Between a robot joint's output hub and the flexible gear cup bolted to it, something must press on the inner ring of the hub's rear bearing with 500 N. The hub's end is 25 mm across and level with that ring, which reaches out to 28.8 mm, where a fixed seal begins; the cup's boss is 23 mm across and sits on an 11 mm pilot of the hub, with six M4 screws on a 17 mm circle and a 2.5 mm dowel at 9.25 mm radius, midway between two screws. The gear needs the cup to run true, up to 35 N m passes through the joint in a knock, and we build 300 a year.

A flat disc does the job: the cup's screws draw it against the hub's end, and its rim carries the bearing's ring along. At 28.6 mm across it covers nearly the whole ring and stays off the seal.

The rim overhangs the cup's boss, so it bends. The preload is 500 / (π x 26.8) = 5.9 N per mm of rim, 1.9 mm outside the boss; at 1 mm thick that makes 6 x 5.9 x 1.9 / 1² = 67 MPa, which is little for spring steel.

I laser-cut it from hard strip and grind both faces, because the cup stands on it and would copy any error. The bore is 11.2 mm, clear of the pilot, which does the centring. The screw holes are 4.2 mm and the dowel's is 2.7 mm.

The part in FreeCAD (millimetres):

```python
"""Bearing clamp. The cup's screws draw it against the hub's end, and with it the sealed bearing's inner ring"""

import math
import FreeCAD as App
import Part
from FreeCAD import Vector

METRIC = {2.5: (0.45, 2.05, 2.7, 4.5, 2.5, 2), 3: (0.5, 2.5, 3.4, 5.5, 3, 2.5), 4: (0.7, 3.3, 4.2, 7, 4, 3)}
DOWEL_PLAY = 0.2
DISC_D, DISC_BORE, DISC_T = 28.6, 11.2, 1  # bearing clamp, between hub and cup
CUP_PCD = 17
CUP_SCREWS = 6
CUP_THREAD = 4
CUP_DOWEL_D = 2.5
CUP_DOWEL_PCD = 18.5
CUP_DOWEL_ANGLE = 30


def polar(radius, angles):
    return [(radius * math.cos(math.radians(a)), radius * math.sin(math.radians(a))) for a in angles]


def spaced(count, start=0):
    return [start + k * 360 / count for k in range(count)]


CUP_BOLTS = polar(CUP_PCD / 2, spaced(CUP_SCREWS))
CUP_DOWEL = polar(CUP_DOWEL_PCD / 2, [CUP_DOWEL_ANGLE])


def make_flat_ring(outside, bore, thick):
    ring = Part.makeCylinder(outside / 2, thick)
    return ring.cut(Part.makeCylinder(bore / 2, thick + 2, Vector(0, 0, -1)))


disc = make_flat_ring(DISC_D, DISC_BORE, DISC_T)
for x, y in CUP_BOLTS:
    disc = disc.cut(Part.makeCylinder(METRIC[CUP_THREAD][2] / 2, DISC_T + 2, Vector(x, y, -1)))
for x, y in CUP_DOWEL:
    disc = disc.cut(Part.makeCylinder((CUP_DOWEL_D + DOWEL_PLAY) / 2, DISC_T + 2, Vector(x, y, -1)))

result = disc
Part.show(result)
```
